Change from a vending kiosk lands in a cup behind the door, where the customer picks it out with two fingers. We need the cup.

The door is 1.9 mm steel with an opening 102 mm wide and 55 mm high. Use the door's inner face and the opening's lower edge as datum. The coin hopper's underside is 70 mm above that edge, and it drops coins within 45 mm behind the door. A rubber flap hangs in the opening from the front and is not your concern.

Coins must not stay behind the edges of the opening. Expect rough fingers, a 50 N pull and the odd spilled drink. 300 a year.

The cup is a box open at the front and top: the front is the door's opening, and the top lets coins in. One blank of 1.5 mm DC01 sheet gives it, laser cut, with a back and three folded walls for floor and sides. It is welded to the door's inner face and powder coated, so no screw is there to be picked at.

- Inside it is about 103 mm wide, half a millimetre beyond the opening on each side, so a coin has no ledge to hide behind.
- The floor lies half a millimetre below the opening's lower edge.
- The back stands 51.6 mm behind the door, past the 45 mm in which coins fall.
- The walls rise to 59 mm, which leaves 11 mm under the hopper.

At their bends the folded walls stop about 2 mm short of each other, so that they do not collide in bending. Carried on to the door like that, they would leave a slot of about 3 mm along each lower corner, some 50 mm long, and the cup would lose coins there: euro coins are 1.7 to 2.4 mm thick and at most 26 mm across, so one on edge slips through into the door, and a spilled drink runs the same way. Past the bends, therefore, the floor widens to the side walls' inner faces, and the side walls come down to 0.2 mm above the floor, which stops every coin. The floor is folded first, and the side walls swing in clear above it.

A hole of about 3 mm stays in each back corner, where the bends end. It is too short for a coin, but a drink would still find it and the seams. Before coating, both seams are welded shut from the door right into the back corner, holes included, with filler wire over a copper backing bar, and ground smooth inside.

The part in CadQuery (millimetres):

```python
"""Coin cup, drawn where it sits in the machine: x runs to the right, y rearward from the door's outer face, z up from the ground.
The door's inner face lies at y = 1.9, the opening's lower edge at z = 150."""

import cadquery as cq

SKIN = 1.9
LINING = 1.52
BEND_R = 1.6
COIN_CUP = (1109, 150, 1211, 205)
SEAM = 0.2  # between the floor and the side walls' feet; welded shut before coating, right into the back corners

BACK = 55  # rear face of the cup
SHORT = 0.5  # the flanges stop short of each other
reach = BEND_R + LINING

# outer sizes
x0, z0, x1, z1 = COIN_CUP[0] - 2, COIN_CUP[1] - 2, COIN_CUP[2] + 2, COIN_CUP[3] + 4
left, right, floor = x0 + LINING, x1 - LINING, z0 + LINING  # inner faces
bend_end = BACK - reach - SHORT

# back sheet
back = cq.Workplane("XY", origin=(x0 + reach, BACK - LINING, z0 + reach)).box(
    x1 - x0 - 2 * reach, LINING, z1 - z0 - reach, centered=False
)

# side walls, bent forward from the back
sides = (
    cq.Workplane("XY", origin=(0, 0, z0 + reach + SHORT))
    .moveTo(x0, SKIN)
    .lineTo(x0, BACK - reach)
    .tangentArcPoint((x0 + reach, BACK), relative=False)
    .lineTo(x1 - reach, BACK)
    .tangentArcPoint((x1, BACK - reach), relative=False)
    .lineTo(x1, SKIN)
    .lineTo(right, SKIN)
    .lineTo(right, BACK - reach)
    .tangentArcPoint((right - BEND_R, BACK - LINING), relative=False)
    .lineTo(left + BEND_R, BACK - LINING)
    .tangentArcPoint((left, BACK - reach), relative=False)
    .lineTo(left, SKIN)
    .close()
    .extrude(z1 - z0 - reach - SHORT)
)

# floor, bent forward from the back
bottom = (
    cq.Workplane("YZ", origin=(x0 + reach + SHORT, 0, 0))
    .moveTo(SKIN, z0)
    .lineTo(BACK - reach, z0)
    .tangentArcPoint((BACK, z0 + reach), relative=False)
    .lineTo(BACK, z0 + reach + 1)
    .lineTo(BACK - LINING, z0 + reach + 1)
    .lineTo(BACK - LINING, z0 + reach)
    .tangentArcPoint((BACK - reach, floor), relative=False)
    .lineTo(SKIN, floor)
    .close()
    .extrude(x1 - x0 - 2 * (reach + SHORT))
)

cup = back.union(sides).union(bottom)

# past their bends the floor and side walls grow until they meet corner to corner, so that no coin slips out on edge
cup = cup.union(
    cq.Workplane("XY", origin=(left, SKIN, z0)).box(right - left, bend_end - SKIN, LINING, centered=False)
)
for x in (x0, right):
    cup = cup.union(
        cq.Workplane("XY", origin=(x, SKIN, floor + SEAM)).box(LINING, bend_end - SKIN, 5, centered=False)
    )

result = cup
```
